We need the housing in which our manipulator's swing arm turns on top of its column. Heights are from the column's top face. A fixed spindle carries two taper roller bearings: a 60 × 85 × 17 whose cup backs up at 33 mm and opens downward, and a 45 × 75 × 20 whose cup backs up at 73 mm and opens upward. A 70 × 85 × 8 seal sits below the lower one. The arm's beam arrives from one side between 25 and 114 mm, with an end plate that will be shaped to your part. A cover with a 75 mm spigot closes the top, held by three M3 screws on an 85 mm circle.

The beam pulls sideways with 14 kN in work and 27 kN under proof load. It's a cement shed, and the bearings need regreasing. Stay between 2 and 135 mm in height. 300 a year.

The two cups must share one axis, so I want both seats bored in one set-up. A fixed shoulder for each cup would prevent that. The 75 mm bore therefore runs straight through to the top, with a 78 mm groove for a circlip. That clip and a 3 mm ring on it back the upper cup at 73 mm. From below, an 85 mm bore ends at 33 mm and leaves a 5 mm shoulder for the lower cup; the seal fits in the same bore. Both seats are 0.025 mm under the cups' size, for a press fit.

The body is turned from thick S355 tube, 95.25 mm across and 116 mm long, starting 4 mm above the column. It welds well to the end plate, and the seats are bored after that weld. The wall is 5.1 mm round the lower cup and 10.1 mm above it, which leaves room for the three M3 holes, 6 mm deep. An M6 hole at 55 mm, opposite the beam, lets grease in between the bearings.

The part in build123d (millimetres):

```python
"""Hub."""

import math
from collections import namedtuple
from build123d import *

Cone_bearing = namedtuple("Cone_bearing", "bore outer width cup roller count angle")
Circlip = namedtuple("Circlip", "thick groove slot lug back hole gap")


def sin(angle):
    return math.sin(math.radians(angle))


def cos(angle):
    return math.cos(math.radians(angle))


LEAD_IN = 0.8
CUP_TIGHT = 0.025
FOOT_BEARING = Cone_bearing(60, 85, 17, 14, 5.8, 34, 12.5)  # 32912, below
SLEW_BEARING = Cone_bearing(45, 75, 20, 15.5, 7, 23, 14.5)  # 32009, above
HUB_CLIP = Circlip(2.5, 78, 2.65, 7.8, 6.6, 3, 10)  # DIN 472, 75
BACKING_THICK = 3
HUB_D, HUB_FOOT, HUB_TOP = 95.25, 4, 120
SLEW_LOW, SLEW_HIGH = 16, 93  # the backs of the two cones
COVER_SCREW = 3
COVER_CIRCLE = 85
COVER_TAPPED = 6
NIPPLE, HUB_NIPPLE = 6, 55


def steps(*rows):
    """The (radius, z) line of a stepped round. A row is diameter, from, to, and the chamfers at its two ends; a bore's chamfers are negative."""
    line = []
    for d, low, high, first, last in rows:
        line += [(d / 2 - first, low), (d / 2, low + abs(first))] if first else [(d / 2, low)]
        line += [(d / 2, high - abs(last)), (d / 2 - last, high)] if last else [(d / 2, high)]
    return line


def half_section(outside, bore=None):
    bore = bore or [(0, outside[0][1]), (0, outside[-1][1])]
    with BuildSketch(Plane.XZ) as section:
        with BuildLine():
            Polyline(*outside, *bore[::-1], close=True)
        make_face()
    return section.sketch


HUB_SEATS = (SLEW_LOW + FOOT_BEARING.width, SLEW_HIGH - SLEW_BEARING.width)
HUB_BORES = (FOOT_BEARING.outer - CUP_TIGHT, SLEW_BEARING.outer - CUP_TIGHT)
HUB_CLIP_Z = HUB_SEATS[1] - BACKING_THICK - HUB_CLIP.thick
HUB_GROOVE = (HUB_CLIP.groove, HUB_CLIP_Z, HUB_CLIP_Z + HUB_CLIP.slot)
HUB_OUTSIDE = steps((HUB_D, HUB_FOOT, HUB_TOP, 0.5, 0.5))
HUB_INSIDE = steps(
    (HUB_BORES[0], HUB_FOOT, HUB_SEATS[0], -LEAD_IN, 0),
    (HUB_BORES[1], HUB_SEATS[0], HUB_GROOVE[1], 0, 0),
    (*HUB_GROOVE, 0, 0),
    (HUB_BORES[1], HUB_GROOVE[2], HUB_TOP, 0, -LEAD_IN))
COVER_SCREWS = [(COVER_CIRCLE / 2 * cos(a), COVER_CIRCLE / 2 * sin(a)) for a in (60, 180, 300)]

with BuildPart() as part:
    revolve(half_section(HUB_OUTSIDE, HUB_INSIDE), Axis.Z)
    with Locations(*[(x, y, HUB_TOP) for x, y in COVER_SCREWS]):
        Hole(COVER_SCREW / 2, COVER_TAPPED)
    with Locations(Plane((-HUB_D / 2, 0, HUB_NIPPLE), z_dir=(-1, 0, 0))):
        Hole(NIPPLE / 2, HUB_D / 4)

result = part.part
```
